Stiffen the right edge of a large hinged cabin door made of 1.5 mm sheet.

Datum: hinge axis and door centreline. The sheet's back face lies 48.5 mm in front of the axis; it ends 1110 mm right of centre and 1070 mm below the hinge. A hinge plate and a bottom rail are welded to the member's inner side, at 1068 mm. The hinge plate reaches 210 mm down. When the door is held open, nearly level, about 250 N hangs on the 860 mm beyond it.

A side wing is screwed on from the front by four M4 screws, 1094 mm from centre, at 145, 435, 725 and 1015 mm down. On the back sits a magnet 8 mm thick, with two M4 screws 18 mm apart, 870 mm down. It must come within 8 mm of a switch whose face lies 15 mm behind the axis. 200 a year.

The switch decides the depth. A member 50 mm deep puts its back 1.5 mm behind the hinge axis and the magnet's face at 9.5 mm, which leaves 5.5 mm to the switch.

The width runs from the welded parts at 1068 mm to just inside the sheet's edge, so 40 mm fits. A 40 x 50 x 2 hollow section in S235 is light, and its flat front is easy to weld to the sheet.

With the door open, 250 N over 860 mm gives 108 N m at the hinge plate, or 22 MPa, and the end sags about 0.8 mm without help from the sheet.

The tube is sawn to 1040 mm, from 30 mm below the hinge to the door's lower edge. Four holes in front and two behind are 6.1 mm, drilled in a jig for M4 rivet nuts, since a 2 mm wall holds too little thread.

The part in CadQuery (millimetres):

```python
"""Right door stile."""

import cadquery as cq

RIVET_NUTS = {4: (6.1, 8.5, 4.5), 5: (7.1, 10, 5.5), 6: (9.1, 11, 6.5), 8: (11.1, 15, 8)}  # hole, length as set, thread length
NUT_HOLE = {m: sizes[0] for m, sizes in RIVET_NUTS.items()}

SKIN = 1.5
FACE = 50
DOOR_LOW = -1070
DOOR_INSIDE = FACE - SKIN
STILE_TUBE = (40, 50, 2)
STILE_X = 1088
WING_SCREWS = [(1094, -580 + (k - 1.5) * 290) for k in range(4)]
LOCK_U = -870
MAGNET_SCREWS = [(9, 0), (-9, 0)]

w, d, wall = STILE_TUBE
length = -30 - DOOR_LOW
section = cq.Workplane("XZ", origin=(STILE_X, -30, DOOR_INSIDE - d / 2))
bore = section.rect(w - 2 * wall, d - 2 * wall).extrude(length).edges("|Y").fillet(wall)
stile = section.rect(w, d).extrude(length).edges("|Y").fillet(2 * wall).cut(bore)

wing_holes = (
    cq.Workplane("XY", origin=(0, 0, DOOR_INSIDE))
    .pushPoints(WING_SCREWS)
    .circle(NUT_HOLE[4] / 2)
    .extrude(-wall)
)
magnet_holes = (
    cq.Workplane("XY", origin=(STILE_X, LOCK_U, DOOR_INSIDE - d))
    .pushPoints(MAGNET_SCREWS)
    .circle(NUT_HOLE[4] / 2)
    .extrude(wall)
)

result = stile.cut(wing_holes).cut(magnet_holes)
```
